A hand lever lifts a holding magnet off the plate through a crank, and this piece joins the crank to the magnet's holder. Both ends turn on hardened 5 mm pins, 22.3 mm apart between centres. One pin is pressed into the crank, the other into the holder's arm, and they point toward each other. Each stands 3.8 mm out of its face, with a 0.5 mm chamfer at the tip.

The faces of crank and arm are parallel and 4.2 mm apart. The piece must live in that gap and should need nothing else to keep it there. As the crank turns through 120 degrees, the piece pushes with up to 400 N, highest at the start. It works by hand a few dozen times a day, greased, inside a closed housing. Quantity: 200 a year.

A flat bar with two holes does this, so I laser-cut it from S235 sheet and ream the holes. At 3.42 mm thick it leaves about 0.8 mm of side play in the 4.2 mm gap. The two neighbouring faces keep it on its pins, and no clips are needed.

The bar is 11 mm wide with round ends, which leaves 3 mm of steel round each hole. The push runs from hole to hole through 11 × 3.42 = 37.6 mm², so 400 N gives 11 MPa. With the bar at the far end of its side play, a pin bears on 3.8 − 0.5 − 0.8 = 2.5 mm of it. Pressure on the pin is then 400 / (5 × 2.5) = 32 MPa, which greased mild steel on a hardened pin stands at this slow, rare motion.

The holes are 5.03 mm, a close running fit, since play here would show as slack at the lever.

CAD program (FreeCAD, mm):

```python
"""Release link."""

import math
import FreeCAD as App
import Part
from FreeCAD import Vector

UP = Vector(0, 0, 1)
DOWN = Vector(0, 0, -1)
LEVER_Z = 26
CRANK_R = 9
CRANK_ANGLE = -25
LINK_T = 3.42
LINK_PIN = (-2, 42)


def polar(r, angle, aside=0):
    """The point r along a line at this angle, and so far to its left."""
    c, s = math.cos(math.radians(angle)), math.sin(math.radians(angle))
    return r * c - aside * s, r * s + aside * c


def reamed(shape, points, way, d, depth):
    return shape.cut([Part.makeCylinder(d / 2, depth, p, way) for p in points])


def slot(a, b, width, depth):
    """A round-ended slot, or bar, between two centres."""
    along = (b - a).normalize() * (width / 2)
    side = UP.cross(along)
    edges = [
        Part.LineSegment(a - side, b - side).toShape(),
        Part.Arc(b - side, b + along, b + side).toShape(),
        Part.LineSegment(b + side, a + side).toShape(),
        Part.Arc(a + side, a - along, a - side).toShape(),
    ]
    return Part.Face(Part.Wire(edges)).extrude(UP * depth)


CRANK_PIN = Vector(0, 0, LEVER_Z) + Vector(0, *polar(CRANK_R, CRANK_ANGLE))
LINK = Vector(0, *LINK_PIN) - CRANK_PIN

part = slot(Vector(0, 0, 0), Vector(LINK.Length, 0, 0), 11, LINK_T)
part = reamed(part, [Vector(0, 0, LINK_T), Vector(LINK.Length, 0, LINK_T)], DOWN, 5.03, LINK_T)

result = part
Part.show(result)
```
